Datum: the point midway between two M6 threads on a pump housing's flat pad. x runs through the threads, z along the pad, heights outwards.

- **Job:** hold a sliding valve sleeve that limits the pump's torque.
- **Threads:** x ±23, z 0, 10.5 mm deep.
- **Sleeve:** 17.99 x 42 mm, axis along z at x 0, height 16. It lies from z -15 to 27 and moves 2.3 mm towards -z.
- **Feedback pin:** 6 mm, comes out of an 18 mm window at x 7.5, z -5, and ends at height 20. It moves between z -3.7 and -6.
- **Signal:** reaches the sleeve at z 14 by a tube with a 7/16-20 UNF fitting along x. A like port opposite serves a gauge.
- **Ends:** an adjuster cap seals at z -31 and a plug at z 38, both M20 x 1.5.
- **Pressure:** signal 280 bar, case 2 bar. 1,000 a year.

A round barrel, a flat foot and a cross boss make a natural sand casting. I use ductile iron for the signal pressure. The foot and both ends are faced, the holes drilled straight, and the 18 mm sleeve bore honed.

The barrel is 31 mm across, so 6.5 mm of wall surrounds the bore. A wall this thick is stressed most at the bore: 28 x (31² + 18²) / (31² - 18²) = 56 MPa. Both ends have the same thread, and the bore runs through between them.

The cross boss is 20 mm in diameter. It carries the tube port and the gauge port in line, each with a 4 mm way into the bore.

A 10 mm hole in the foot gives the feedback pin at least 0.7 mm of room along its travel. Round it, a 22 mm recess takes an O-ring that seals the window.

The screw heads sink into counterbores beside the barrel. The M6 x 25 screws then grip 9 mm of thread.

The part in CadQuery (millimetres):

```python
"""Limiter body. The origin is on the sleeve's axis, 16 mm out from the pad; y runs towards the pad."""

from math import radians, tan
import cadquery as cq

DRAFT = 1.5
BLEND = 2
SMALL_STOCK = 2
GLAND_H = 1.55
M20F = (20, 1.5)
SAE4 = (11.11, 1.27)  # 7/16-20 UNF ports
PORT_SEALS = {SAE4: (12.45, 2.4, 12), M20F: (21.8, 2.4, 15)}  # mouth, depth, angle
LIMITER_D, LIMITER_ENDS, FOOT_Y, DECK_Y = 31, (-31, 38), 16, -8
FOOT = [(13, -28), (31, -7), (31, 5), (24, 21)]  # half of its outline in x and z
LIMITER_SCREW_X, CROSS_X, CROSS_Z, WINDOW_Z = 23, 31, 14, -5
FEEDBACK_X = 7.5
SLEEVE_D = 18
WINDOW = (FEEDBACK_X, FOOT_Y, WINDOW_Z)


def drill_under(d, pitch):
    step = 0.05 if d - pitch < 13 else 0.25
    return round(round((d - pitch) / step) * step, 2)


def port(thread, length, depth, tip=0.0):
    """A threaded port with its ring seat, from the origin up along z."""
    d, core = thread[0], drill_under(*thread)
    mouth, seat, angle = PORT_SEALS[thread]
    throat = mouth - 2 * seat * tan(radians(angle))
    profile = [
        (0, 0),
        (mouth / 2, 0),
        (throat / 2, seat),
        (d / 2, seat + (throat - d) / 2),
        (d / 2, length),
        (core / 2, length),
        (core / 2, depth),
        (0, depth + tip * core),
    ]
    return cq.Workplane("XZ").polyline(profile).close().revolve(360, (0, 0, 0), (0, 1, 0))


def limiter_foot():
    outline = FOOT + [(-x, z) for x, z in reversed(FOOT)]
    return cq.Sketch().polygon(outline + outline[:1]).vertices().fillet(6)


def limiter_casting():
    z0, z1 = LIMITER_ENDS
    deck = (
        cq.Workplane("XZ")
        .placeSketch(limiter_foot())
        .extrude(-DECK_Y, taper=DRAFT)
        .faces("<Y")
        .edges()
        .fillet(1.5)
    )
    # the outline is symmetric in x, so it may be drawn from behind
    foot = (
        cq.Workplane(cq.Plane((0, 0, 0), (-1, 0, 0), (0, 1, 0)))
        .placeSketch(limiter_foot())
        .extrude(FOOT_Y + SMALL_STOCK, taper=DRAFT)
    )
    barrel = cq.Workplane("XY", origin=(0, 0, z0 - 5)).circle(LIMITER_D / 2).extrude(z1 - z0 + 10)
    cross = cq.Workplane("YZ", origin=(0, 0, CROSS_Z)).circle(10).extrude(CROSS_X + 5, both=True)
    # blend the long inside corners along the barrel
    return (
        deck.union(foot)
        .union(barrel)
        .union(cross)
        .edges(cq.selectors.BoxSelector((-16, -12, -30), (16, 17, 30)))
        .filter(lambda edge: edge.Length() > 20)
        .fillet(BLEND)
    )


z0, z1 = LIMITER_ENDS
machined = (
    cq.Workplane("XY")
    .box(2 * CROSS_X, 40, z1 - z0, centered=(True, False, False))
    .translate((0, FOOT_Y - 40, z0))
)
body = limiter_casting().intersect(machined)

# ring seat and pin room
body = (
    body.copyWorkplane(cq.Workplane("XZ", origin=WINDOW))
    .circle(22 / 2)
    .cutBlind(GLAND_H)
    .copyWorkplane(cq.Workplane("XZ", origin=WINDOW))
    .circle(10 / 2)
    .cutBlind(FOOT_Y + 5)
)

# screw holes and counterbores
body = (
    body.copyWorkplane(cq.Workplane("XZ", origin=(0, DECK_Y, 0)))
    .pushPoints([(-LIMITER_SCREW_X, 0), (LIMITER_SCREW_X, 0)])
    .cboreHole(6.6, 10.5, 8)
)

# sleeve bore, with a thread at each end
end_port = port(M20F, 12.5, 15)
body = (
    body.copyWorkplane(cq.Workplane("XY", origin=(0, 0, z1)))
    .circle(SLEEVE_D / 2)
    .cutBlind(-58)
    .cut(end_port.translate((0, 0, z0)))
    .cut(end_port.rotate((0, 0, 0), (1, 0, 0), 180).translate((0, 0, z1)))
)

# tube and gauge ports, and their ways to the bore
side_port = port(SAE4, 11.5, 11.5 + 2 * SAE4[1], tip=0.3)
body = (
    body.cut(side_port.rotate((0, 0, 0), (0, 1, 0), 90).translate((-CROSS_X, 0, CROSS_Z)))
    .cut(side_port.rotate((0, 0, 0), (0, 1, 0), -90).translate((CROSS_X, 0, CROSS_Z)))
    .copyWorkplane(cq.Workplane("YZ", origin=(0, 0, CROSS_Z)))
    .circle(4 / 2)
    .cutThruAll()
)

result = body
```
